- Visible right side of a raised electrics housing, next to sample racks.
- Datum: lower front corner of its left face; x right, y back, z up.
- It stands on a ledge at z 0 and meets a rear wall at y 520.
- A 2 mm skin covers top and front of the housing. It ends against the left face, with its outside at z 150 and y 0 and an outer corner radius of 40 mm.
- A moving arm's lip comes to x 10, above z 137, over nearly the whole length. A hand caught there is pressed with up to 40 N.
- Wiped daily; acid drips.
- Painted with the housing.
- Needed: 200 a year.

A hand can be pressed against this edge, so the edge's shape matters more than strength. I round the outer edge along top and front to 3 mm. A 2 mm sheet can't hold that radius, so the cheek is 4 mm thick and keeps a 1 mm land behind the curve. It still leaves 6 mm to the arm's lip.

The blank is laser-cut from 5052 sheet, and the router rounds the edge. It stays flat, without a bend. Its outline follows the skin, with the same 40 mm corner, and covers the skin's cut end. The weld can then run inside, out of sight.

The lower and rear edges stay square, because they butt against ledge and wall. Powder coat goes on after welding; it also holds better on a round edge than on a sharp one.

The model, in CadQuery:

```python
"""Inner cheek, drawn in its place in the whole product: the brief's datum lies at x 90, y 0, z 200 here."""

import cadquery as cq

face_t = 4
edge_r = 3
corner_r = 40
wall_y = 520
shoulder_x, shoulder_z = 94, 350
ledge_z = 200

result = (
    cq.Workplane("YZ", origin=(shoulder_x - face_t, 0, ledge_z))
    .rect(wall_y, shoulder_z - ledge_z, centered=False)
    .extrude(face_t)
    .edges("|X and <Y and >Z")
    .fillet(corner_r)
    .faces(">X")
    .edges("not(<Z or >Y)")
    .fillet(edge_r)
)
```
